We need a shelf for the electronics of a spraying drone, 200 a year, standing under the hood on four M3 standoffs at ±46 mm across and ±80 mm along from its centre, 8 mm above a frame plate. It carries a 54 x 72 mm flight controller (90 g) on a foam pad at the centre, a 40 x 30 mm power module (35 g) at 21 mm to one side and 70 mm forward, and a 32 x 30 mm radio receiver (18 g) at 21 mm to the other side and 70 mm forward, all stuck down. Eight thin leads leave the controller's long sides and go down past the shelf about 48 mm from the centreline, and two 6 mm posts rise through it at ±27 mm across and 76 mm aft, with a satellite receiver and compass screwed across their tops; the bay is splash-proof.

The three units weigh 143 g, or 1.4 N, so 1 mm of 6061-T6 on four standoffs is enough. Everything is flat, so the laser cuts the whole piece in one go, and anodising protects it.

- **Outline:** 132 x 176 mm, which holds all three units and the standoffs, with corners cut by 12 mm.
- **Lead slots:** one on each side, 76 x 16 mm, centred 51 mm out. They run past the full 72 mm of the controller, so each lead drops beside its own socket. A 7 mm strip remains outside each slot.
- **Post holes:** 7 mm for the 6 mm posts, so the deck lifts off over them without touching, once the compass is unscrewed from their tops.
- **Screw holes:** 3.4 mm.

The deck weighs about 55 g.

The part in build123d (millimetres):

```python
"""Deck."""

from build123d import *

def corners(x, y, x0=0, y0=0):
    return [(x0 - x, y0 - y), (x0 + x, y0 - y), (x0 + x, y0 + y), (x0 - x, y0 + y)]


M3_CLEAR = 3.4
PLATE_T = 2
POST_D = 6
DECK_W = 132
DECK_L = 176
DECK_HOLES = corners(46, 80)
DECK_SLOTS, DECK_SLOT = [(-51, 0), (51, 0)], (76, 16)
GNSS_AT, GNSS_POSTS = (0, 76), 27  # the compass stands on two posts that rise through the deck, aft of its centre
COMPASS_POSTS = [(GNSS_AT[0] + side * GNSS_POSTS, GNSS_AT[1]) for side in (-1, 1)]

with BuildPart() as part:
    with BuildSketch() as plan:
        Rectangle(DECK_W, DECK_L)
        chamfer(plan.vertices(), 12)
        for d, places in ((M3_CLEAR, DECK_HOLES), (POST_D + 1, COMPASS_POSTS)):
            with Locations(places):
                Circle(d / 2, mode=Mode.SUBTRACT)
        with Locations(DECK_SLOTS):
            SlotOverall(*DECK_SLOT, rotation=90, mode=Mode.SUBTRACT)
    extrude(amount=PLATE_T / 2)

result = part.part
```
